Lid under a small servo, covering its circuit board. Heights are in mm from the case's seating face; plan sizes from the case's middle.
- Case: a rebate of 39.0 x 18.8 surrounds the seating face and is 0.6 deep. The face is a ledge 0.4 wide, and a post round each screw ends level with it.
- Four screws of 2.0, heads 3.5 across and 1.4 high, at ±17.6, ±7.5. To reach their threads, the heads must bear 1.0 below the face. They mustn't stand out underneath.
- Board: 37.2 x 17.0, its corners cut away to 2.6 from the screws' axes; underside 0.2 above the face; solder points reach 0.7 below it. The lid must never press on the board.
- Lead outlet: a notch 5.7 wide at the face, in one end wall, to be closed up to the face. The lead's rubber grommet fills it and stands 0.3 below the face until the lid squeezes it.
- Room below the face: 5.
- Load: the screws' clamping force only.
- -20 to 60 °C, dust; 200,000 a year.

The heads bear 1.0 mm below the seating face and are 1.4 mm high, so a lid 2.6 mm tall hides them with 0.2 mm to spare. I notch its four corners for the heads and leave a 1.0 mm flange under each.

It is moulded in ABS, 38.8 x 18.6 mm at the top, which gives 0.1 mm of play a side in the rebate. Inside it is hollowed to a 1.1 mm floor, 0.8 mm below the longest solder points. The rim is relieved by 0.3 mm inside the seating edge, so the lid rests on the case and stays 0.5 mm from the board.

A tongue 5.4 mm wide closes the lead's notch, and also prevents fitting the lid the wrong way round. The gate is in the middle of the outside; a pocket 0.1 mm deep sinks its mark.

The model, in CadQuery:

```python
"""Bottom cover, as it sits under the case: Z = 0 is its outside, and the case's seating face is at SEAT_Z, 2.6 up."""

import math
import cadquery as cq

DRAFT = 0.5
WALL = 1.1
FIT = 0.05  # a side, added round the screws
LEAD_IN = 0.3
ROOT_R = 0.3  # inside corners
CASE_L, CASE_W, CORNER_R = 40.0, 19.8, 1.1  # the case's outside at SEAM_Z, where its top cover begins
RIM_Z = 2.0
SEAM_Z = 24.4
SCREW_PITCH = (35.2, 15.0)
SEAT_Z, RIM_T = 2.6, 0.7
SCREW_HOLE_D = 2.15
HEAD_SEAT_Z, HEAD_NOTCH_R, BOTTOM_EDGE_R, BOTTOM_PLAY = 1.6, 2.1, 0.7, 0.1
GATE_POCKET = (3.0, 0.1)
BOARD_RELIEF = (1.3, 0.3)  # from the case's outside, and deep: the cover seats on the case and never on the board
GROMMET_NECK_W = 5.4


def lean(height, angle=DRAFT):
    return height * math.tan(math.radians(angle))


def downward(z):
    """A workplane at height z facing down, so that a sketch is extruded and drafted toward the bottom."""
    return cq.Workplane(cq.Plane(origin=(0, 0, z), xDir=(1, 0, 0), normal=(0, 0, -1)))


def case_outline(z, inset=0.0):
    """The case's outline at height z; its draft makes it wider toward the bottom."""
    grow = lean(SEAM_Z - z) - inset
    return (
        cq.Sketch()
        .rect(CASE_L + 2 * grow, CASE_W + 2 * grow)
        .vertices()
        .fillet(max(CORNER_R + grow, LEAD_IN))
        .reset()
    )


def corner_blocks(z, radius, height, taper=0):
    """Four blocks, each rounded about a screw and reaching out to its corner of the case."""
    reach = CASE_W / 2 - SCREW_PITCH[1] / 2 - WALL / 2
    x, y = SCREW_PITCH[0] / 2, SCREW_PITCH[1] / 2
    mid = radius * math.sqrt(0.5)
    block = (
        cq.Workplane("XY", origin=(0, 0, z))
        .moveTo(x - radius, y)
        .threePointArc((x - mid, y - mid), (x, y - radius))
        .lineTo(x + reach, y - radius)
        .lineTo(x + reach, y + reach)
        .lineTo(x - radius, y + reach)
        .close()
        .extrude(height, taper=taper)
    )
    pair = block.union(block.mirror("YZ"))
    return pair.union(pair.mirror("XZ"))


cover = (
    downward(SEAT_Z)
    .placeSketch(case_outline(SEAT_Z, RIM_T + BOTTOM_PLAY))
    .extrude(SEAT_Z, taper=DRAFT)
    .faces("<Z")
    .edges()
    .fillet(BOTTOM_EDGE_R)
    .cut(corner_blocks(0, HEAD_NOTCH_R, HEAD_SEAT_Z, DRAFT))
)

# A tongue closes the grommet's notch, and lets the cover go in one way only
tongue_out = lean(SEAM_Z - SEAT_Z)
tongue = cq.Workplane("XY", origin=(-CASE_L / 2 - tongue_out, 0, RIM_Z)).box(
    tongue_out + WALL, GROMMET_NECK_W, SEAT_Z - RIM_Z, centered=(False, True, False)
)
cover = cover.union(tongue)

# Room for the solder joints
room = (
    downward(SEAT_Z)
    .placeSketch(case_outline(SEAT_Z, RIM_T + BOTTOM_PLAY + WALL))
    .extrude(SEAT_Z - WALL, taper=DRAFT)
    .cut(corner_blocks(WALL, HEAD_NOTCH_R + WALL, SEAT_Z - WALL, DRAFT))
    .faces("<Z")
    .edges()
    .fillet(ROOT_R)
)
board_relief = (
    downward(SEAT_Z)
    .placeSketch(case_outline(SEAT_Z, BOARD_RELIEF[0]))
    .extrude(BOARD_RELIEF[1])
    .cut(corner_blocks(0, HEAD_NOTCH_R + FIT, SEAT_Z))
)
cover = cover.cut(room).cut(board_relief)

gate_pocket = cq.Workplane("XY").circle(GATE_POCKET[0] / 2).extrude(GATE_POCKET[1], taper=45)
cover = cover.cut(gate_pocket)  # sinks the gate's mark

screw_holes = (
    cq.Workplane("XY")
    .rarray(*SCREW_PITCH, 2, 2)
    .circle(SCREW_HOLE_D / 2 + FIT)
    .extrude(SEAT_Z)
)
result = cover.cut(screw_holes)
```
